The latch that holds a circuit breaker ready is itself blocked by a small pawl on the trip bar, and the breaker trips when the bar turns and lifts the pawl off; 100,000 are needed a year. Measured from the bar's axis, the moulded plastic bar has body for the pawl from 1.75 to 5.5 mm towards the latch, and from 1.6 mm below the axis to 2 mm above it, while the latch, 2 mm thick, has its back at 7.5 mm and its top edge 0.55 mm above the axis, and may shift 0.3 mm sideways. The latch is loaded with an estimated 75 N at 5.6 mm from its own pivot and meets the pawl 17 mm from it, so it pushes with 75 × 5.6 / 17 = 25 N, and 6.5° of upward turn must free it, 10,000 times.

The pawl's edge slides off the latch under load at every trip, and plastic would wear there. So it is a separate piece of C45, blanked 1 mm thick and hardened, and the bar is moulded round it.

Its underside lies 0.3 mm below the bar's axis. It then overlaps the latch by 0.85 mm, which is what 6.5° lifts at 7.5 mm. Each further 0.1 mm would ask for about 0.8° more. The top is 0.7 mm above the axis, so the latch pushes almost straight at the axis and hardly turns the bar. The pressure is 25 / (0.85 × 2) = 15 N/mm².

In plan it is 5 mm square. Three millimetres sit in the bar, ending 0.75 mm short of its bore, and two stand out to the latch. The width covers the 2 mm latch with 1 mm of straight edge to spare on each side, more than its sideways shift. Plastic fills a 1.2 mm hole and keys the pawl in the bar.

The part in build123d (millimetres):

```python
"""Pawl."""

from build123d import *

CUT = Mode.SUBTRACT
LATCH = Vector(49.5, 43)
LATCH_BACK = -3
BAR = Vector(39, 60)
PAWL_L, PAWL_T, PAWL_Z, PAWL_REACH = 5, 1, -0.3, LATCH.X + LATCH_BACK - BAR.X


def discs(d, *places, mode=CUT):
    with Locations(*places):
        Circle(d / 2, mode=mode)


with BuildPart() as pawl:
    with BuildSketch(Plane.XY.offset(PAWL_Z)):
        with Locations((0, PAWL_REACH - PAWL_L / 2)):
            RectangleRounded(PAWL_L, PAWL_L, 0.5)
        discs(1.2, (0, PAWL_REACH - 2.9))  # keys it in the trip bar
    extrude(amount=PAWL_T)

result = pawl.part
```
